- Closes the rod end of a hydraulic cylinder, keeps oil in and dirt out, and serves as a travel stop.
- Datum: top of the pressure tube; heights count outward.
- A rod guide lies on that tube with a flange 28 mm across and 1 mm thick, which this part must clamp. Its 18.95 mm spigot reaches 7 mm.
- Outer tube: M36 × 1 female up to 6.5 mm, a smooth 36.4 mm land to 9.9 mm, then a cone to its end at 11 mm. The outside is 38 mm.
- Rod: 10 mm. Rod seal: 10 × 18 × 5 mm. Wiper: 10 × 16 × 4 mm.
- A cup on the rod, with a rim of 16.4 to 20 mm diameter, must land at 21 mm with up to 5.3 kN.
- The cylinder is filled through this end, upright, after assembly.
- Yearly need: 100.

One turned piece of 6061 does all the jobs, and the thread, guide seat and seal groove are cut in one chucking so that the seal runs true to the rod.

From below, a 19 mm bore takes the guide's spigot, which also closes the 18 mm seal chamber. Above a 10.3 mm rod hole, a 16 mm recess holds the wiper.

Outside, the M36 × 1 thread is followed by a 34 mm O-ring groove, a 36.3 mm pilot and a 38 mm flange that is flush with the tube. The central boss tapers from 22 to 20 mm and ends at 21 mm, where the cup lands. Its end face of about 98 mm² then sees 54 MPa.

The gland's lower face clamps the guide's flange at 1 mm, and the underside of its own 38 mm flange stands at 11.3 mm, clear of the outer tube's end. At 11 mm both would meet at once, and an outer tube that is slightly long would leave the guide loose, by up to 0.25 mm with the five lengths in the stack at ±0.05 mm each. The gap of 0.3 mm covers that.

An M3 fill hole, 14.5 mm off centre, opens into the top of the reservoir. There its sealing washer fits between boss and rim. Two 3 mm holes take a pin spanner.

The model, in OpenSCAD:

```openscad
// Gland. z counts from the cylinder's lower eye, outward; the top of the pressure tube, the brief's datum, lies at z = 155.

$fn = 96;
eps = 0.01;

LEAD_IN = 0.5;
BARREL_D = 38;
BARREL_THREAD = 36;
BARREL_Z = [10, 166];
PRESSURE_TUBE_Z = [30, 155];
GROOVE_W = 2.15;
BARREL_GROOVE_D = 34;
MOUTH_D = 36.4;
PILOT_L = 1.3;
BARREL_GROOVE_Z = [BARREL_Z[1] - PILOT_L - GROOVE_W, BARREL_Z[1] - PILOT_L];
GLAND_Z = [156, 176];
ROD_SEAL_Z = [162, 168];
WIPER_Z = 172;
SPANNER_R = 15.5;
GLAND_BORE = 10.3;
ROD_SEAL_D = 18;
SEAL_RETAINER_D = 19;
WIPER_D = 16;
SPANNER_HOLE = [3, 2.5];  // diameter, depth
FILL_X = 14.5;
FILL_THREAD = 3;
FILL_CORE = 2.5;
FILL_THREAD_L = 6.5;

PILOT_D = MOUTH_D - 0.1;
GLAND_FLANGE_FOOT = BARREL_Z[1] + 0.3;  // clear of the outer tube, so that the gland surely clamps the rod guide
GLAND_FLANGE_TOP = 169;
THREAD_CHAMFER = 0.7;
WIPER_CHAMFER = 0.3;

// Diameters (d, z0, z1), one after the other.
function steps(runs) = [for (run = runs) for (z = [run[1], run[2]]) [run[0] / 2, z]];

outside = concat(
    [
        [BARREL_THREAD / 2 - THREAD_CHAMFER, GLAND_Z[0]],
        [BARREL_THREAD / 2, GLAND_Z[0] + THREAD_CHAMFER],
        [BARREL_THREAD / 2, BARREL_GROOVE_Z[0]]
    ],
    steps([
        [BARREL_GROOVE_D, BARREL_GROOVE_Z[0], BARREL_GROOVE_Z[1]],
        [PILOT_D, BARREL_GROOVE_Z[1], GLAND_FLANGE_FOOT],
        [BARREL_D, GLAND_FLANGE_FOOT, GLAND_FLANGE_TOP]
    ]),
    [[11, GLAND_FLANGE_TOP], [10, GLAND_Z[1]]]
);

inside = concat(
    [
        [SEAL_RETAINER_D / 2 + LEAD_IN, GLAND_Z[0]],
        [SEAL_RETAINER_D / 2, GLAND_Z[0] + LEAD_IN],
        [SEAL_RETAINER_D / 2, ROD_SEAL_Z[0] + 0.2]
    ],
    steps([
        [ROD_SEAL_D, ROD_SEAL_Z[0] + 0.2, ROD_SEAL_Z[1]],
        [GLAND_BORE, ROD_SEAL_Z[1], WIPER_Z],
        [WIPER_D, WIPER_Z, GLAND_Z[1] - WIPER_CHAMFER]
    ]),
    [[WIPER_D / 2 + WIPER_CHAMFER, GLAND_Z[1]]]
);

module half_section() {
    polygon(concat(outside, [for (k = [len(inside) - 1 : -1 : 0]) inside[k]]));
}

// A hole down from the top of the flange.
module hole(d, depth) {
    translate([0, 0, GLAND_FLANGE_TOP - depth])
        cylinder(d = d, h = depth + eps);
}

difference() {
    rotate_extrude() half_section();

    for (side = [-1, 1])
        translate([0, side * SPANNER_R, 0])
            hole(SPANNER_HOLE[0], SPANNER_HOLE[1]);  // for a pin spanner

    translate([FILL_X, 0, 0]) {  // opens into the top of the reservoir
        hole(FILL_CORE, GLAND_FLANGE_TOP - PRESSURE_TUBE_Z[1]);
        hole(FILL_THREAD, FILL_THREAD_L);
    }
}
```
